- Sits fixed on a crawler's axle; a sensor pod turns round it by a servo pinion that rolls on its teeth.
- Datum: the outer face of the circlip that holds the pod's bearings, z = 0.
- Axle: 17 mm, ending at z = 13.5, with a flat 8 mm from its axis from z = 1.2 to 6.2.
- Pinion: 30 teeth, module 1, 20°, from z = 8 to 14; its axis is 30 mm away. One pinion turn must be one turn of the pod.
- The pod must be stopped at both ends of at least 300°, or its lead tears. For this a hardened 2.5 mm pin in the pod, parallel to the axle, circles at 15.25 mm radius and reaches z = 5. In mid-range it stands at 330° from the flat.
- Torque up to 1 N m, and knocks on the pod.
- Needed: four a year.

One to one on 30 mm centres gives 30 teeth of module 1. The peak load is only 1 / 0.015 = 67 N, but knocks on the pod arrive through these teeth and the stop, so I take 42CrMo4.

Below the teeth a hub 26 mm across fills the space down to the circlip. The pod's pin passes 14 mm from the axis, so it clears the hub by 1 mm, and it ends 3 mm below the teeth. An M3 set screw at z = 3.7 bears on the axle's flat, through a wall of 4.5 mm.

For the stop, a hole reamed to 2.49 mm takes a hardened 2.5 mm dowel that stands out of the hub as a lug. It is at 150°, opposite the pin's mid-range place, so the pod turns equally far both ways: 360° − 2 × asin(2.5 / 15.25) = 341° in all. The blank is turned and bored, then hobbed.

The part in build123d (millimetres):

```python
"""Pod gear. The brief's z = 0, the circlip's outer face, lies at z = 23.5 here."""

import math
from collections import namedtuple
from functools import cache
from build123d import *

THREAD_PITCH = {2: 0.4, 2.5: 0.45, 3: 0.5}  # ISO 261 coarse
CLEARANCE_HOLE = {2: 2.4, 2.5: 2.9, 3: 3.4}  # ISO 273 medium
SUNK_HEAD = 2.24  # ISO 10642 head, in diameters
BEARINGS = {"686": (6, 13, 5), "688": (8, 16, 5), "6800": (10, 19, 5), "6803": (17, 26, 5), "6804": (20, 32, 7)}
CIRCLIPS = {6: (0.7, 5.7, 1.3, 2.7), 17: (1, 16.2, 2.3, 3.8), 20: (1.2, 19, 2.6, 4)}  # DIN 471: thickness, groove, width, lug
REAM_STOCK = 0.1
EDGE = 0.3  # lead-in on turned edges
FAST_H = 23
SERVO_SEAT = 1.5  # wheel above the case
GEAR_W, BACKLASH = 6, 0.06
AXLE_MODULE = 1
POD_TEETH = 30
POD_FLOOR = 7
POD_BEARING_Z = (5.5, 17.5)
STOP_PIN_D = 2.5
LUG_ANGLE = 150
STOP_PIN_HOLE = STOP_PIN_D - 0.01
POD_HUB_D = 26
POD_SET_Z = 27.2
UP = (0, 0, 1)
HEAD = (Align.CENTER, Align.CENTER, Align.MAX)
Bore = namedtuple("Bore", "kind size depth at along deeper", defaults=[0])
Turned = namedtuple("Turned", "start outside inside", defaults=[()])


def polar(radius, angle):
    return radius * math.cos(math.radians(angle)), radius * math.sin(math.radians(angle))


def radial_holes(kind, size, depth, radius, z, angles):
    return [Bore(kind, size, depth, Vector(*polar(radius, a), z), Vector(*polar(-1, a), 0)) for a in angles]


def mouth(bore, lift=0):
    """Where a screw's head sits on a hole, its shank pointing in."""
    return Location(Plane(bore.at - bore.along * lift, z_dir=-bore.along))


def drill_size(bore):
    if bore.kind.startswith("tapped"):
        return round(bore.size - THREAD_PITCH[bore.size], 2)
    if bore.kind == "reamed":
        return round(bore.size - REAM_STOCK * (1 + (bore.size > 6)), 1)
    return CLEARANCE_HOLE[bore.size] if bore.kind in ("clear", "sunk") else bore.size


def drill_depth(bore):
    """A blind thread is drilled two pitches deeper."""
    return bore.depth + 2 * THREAD_PITCH[bore.size] if bore.kind == "tapped" else bore.depth


def drill(bores):
    """Cuts holes into the part that is being built."""
    for kind, size, depth in dict.fromkeys(b[:3] for b in bores):
        alike = [b for b in bores if b[:3] == (kind, size, depth)]
        radius = drill_size(alike[0]) / 2
        with Locations(*[mouth(b) for b in alike]):
            Cylinder(max(size / 2, radius), depth, align=HEAD, mode=Mode.SUBTRACT)
            if kind == "tapped":
                Cylinder(radius, drill_depth(alike[0]), align=HEAD, mode=Mode.SUBTRACT)
            if kind in ("seat", "reamed"):
                Cone(size / 2, size / 2 + EDGE, EDGE, align=HEAD, mode=Mode.SUBTRACT)
            if kind == "sunk":
                Cone(size / 2, SUNK_HEAD * size / 2 + alike[0].deeper, (SUNK_HEAD - 1) * size / 2 + alike[0].deeper, align=HEAD, mode=Mode.SUBTRACT)


def turned_outline(turned):
    """Corners (radius, z) of a round piece's half section. Steps are (diameter, end) or (diameter, end, chamfer); grooves stay sharp."""
    def run(steps, sign):
        starts = [turned.start, *(s[1] for s in steps)]
        radii = [s[0] / 2 for s in steps]
        groove = [0 < k < len(steps) - 1 and sign > 0 and radii[k - 1] > radii[k] < radii[k + 1] for k in range(len(steps))]
        points = []
        for k, step in enumerate(steps):
            for z, other, way in ((starts[k], k - 1, 1), (step[1], k + 1, -1)):
                proud = not 0 <= other < len(steps) or sign * (radii[k] - radii[other]) > 2 * EDGE and not groove[other]
                edge = step[2] if way < 0 and len(step) > 2 else min(EDGE, (step[1] - starts[k]) / 4)
                points += [(radii[k] - sign * edge, z), (radii[k], z + way * edge)][::way] if proud and radii[k] else [(radii[k], z)]
        return points

    return run(turned.outside, 1), run(turned.inside or [(0, turned.outside[-1][1])], -1)


def turned_section(turned):
    outside, inside = turned_outline(turned)
    with BuildSketch(Plane.XZ) as section:
        with BuildLine():
            Polyline(*outside, *inside[::-1], close=True)
        make_face()
    return section.sketch


def gear_section(module, teeth, z):
    """Involute teeth of 20 degrees, one of them on +x."""
    pitch = module * teeth / 2
    base, root, tip = pitch * math.cos(math.radians(20)), pitch - 1.25 * module, pitch + module

    def half_angle(radius):
        roll = math.acos(min(base / radius, 1))
        return math.degrees((math.pi * module / 2 - BACKLASH) / (2 * pitch) + math.tan(math.radians(20)) - math.radians(20) - math.tan(roll) + roll)

    with BuildSketch(Plane.XY.offset(z)) as section:
        with BuildLine():
            for k in range(teeth):
                a, step = 360 * k / teeth, 360 / teeth
                for way in (-1, 1):
                    ThreePointArc(*[polar(r, a + way * half_angle(r)) for r in (root, pitch - module / 4, tip)])
                ThreePointArc(polar(tip, a - half_angle(tip)), polar(tip, a), polar(tip, a + half_angle(tip)))
                ThreePointArc(polar(root, a + half_angle(root)), polar(root, a + step / 2), polar(root, a + step - half_angle(root)))
        make_face()
    return section.sketch


def gear_gaps(module, teeth, z):
    with BuildSketch(Plane.XY.offset(z)) as gaps:
        Circle(module * (teeth / 2 + 2))
        add(gear_section(module, teeth, 0), mode=Mode.SUBTRACT)
    return gaps.sketch


def gear_tip(module, teeth):
    return module * (teeth + 2)


POD_GEAR_Z = POD_FLOOR + FAST_H + SERVO_SEAT
POD_BOSS_TO = POD_BEARING_Z[1] + BEARINGS["6803"][2]
POD_GEAR = Turned(POD_BOSS_TO + CIRCLIPS[17][0], [(POD_HUB_D, POD_GEAR_Z), (gear_tip(AXLE_MODULE, POD_TEETH), POD_GEAR_Z + GEAR_W)], [(BEARINGS["6803"][0], POD_GEAR_Z + GEAR_W)])
POD_GEAR_HOLES = radial_holes("tapped through", 3, 5.5, POD_HUB_D / 2, POD_SET_Z, [0])
LUG_HOLE = radial_holes("reamed", STOP_PIN_HOLE, 5, POD_HUB_D / 2, POD_SET_Z, [LUG_ANGLE])


@cache
def make_pod_gear():
    with BuildPart() as part:
        revolve(turned_section(POD_GEAR))
        extrude(gear_gaps(AXLE_MODULE, POD_TEETH, POD_GEAR_Z), amount=GEAR_W, dir=UP, mode=Mode.SUBTRACT)
        drill(POD_GEAR_HOLES + LUG_HOLE)
    return part.part


result = make_pod_gear()
```
